Spare weight plates hang on a 48.3 mm pipe that sticks out from the leg of a gym machine, and this piece fixes the pipe to the leg. The leg's side face is 65 mm wide and slopes at 60°. Centred on the pipe, it has two M10 threads at ±62 mm along the slope. A rubber ring 72 mm across sits on the pipe against this piece, and the screws must stay reachable beside it. The load is 981 N, 125 mm out from the leg. Pipe and fixing are finished as one bright piece that stands up to sliding plates and sweaty hands. Build rate: 600 a year.

A flat flange does the job: S235, 165 x 65 mm and 10 mm thick, as wide as the leg's face. It is laser cut and tumbled, then welded to the pipe and chrome plated with it.

The 48.7 mm centre hole goes right through, so the pipe can enter it and be welded from behind, with the weld kept below the face that lies on the leg. About 8 mm of plate remains on each side of the hole.

The 11 mm screw holes at ±62 mm leave 16 mm between the rubber ring and a 20 mm washer, enough for a key.

The load tips the flange with 981 N x 125 mm = 123 N·m, partly along the slope and partly across it. That pulls the worse screw with about 2 kN. It acts 38 mm from the pipe's hole, and 2 kN x 38 mm over 65 x 10²/6 mm³ is 70 MPa.

The model, in FreeCAD:

```python
"""Storage plate."""

import FreeCAD as App
import Part
from FreeCAD import Vector

BOTH = (1, -1)  # up and down the leg's slope

THICK = 10
PLATE_R = 8
M10_HOLE = 11
STORE_PLATE = (165, 65)
STORE_BOLTS = [(i * 62, 0) for i in BOTH]
DISC_PLAY = 0.4
HORN_D = 48.3

length, width = STORE_PLATE
plate = Part.makeBox(length, width, THICK, Vector(-length / 2, -width / 2, 0))
corners = [e for e in plate.Edges if e.BoundBox.ZLength > THICK / 2]
plate = plate.makeFillet(PLATE_R, corners)

holes = [Part.makeCylinder((HORN_D + DISC_PLAY) / 2, THICK + 2, Vector(0, 0, -1))]
for x, y in STORE_BOLTS:
    holes.append(Part.makeCylinder(M10_HOLE / 2, THICK + 2, Vector(x, y, -1)))

result = plate.cut(holes)
Part.show(result)
```
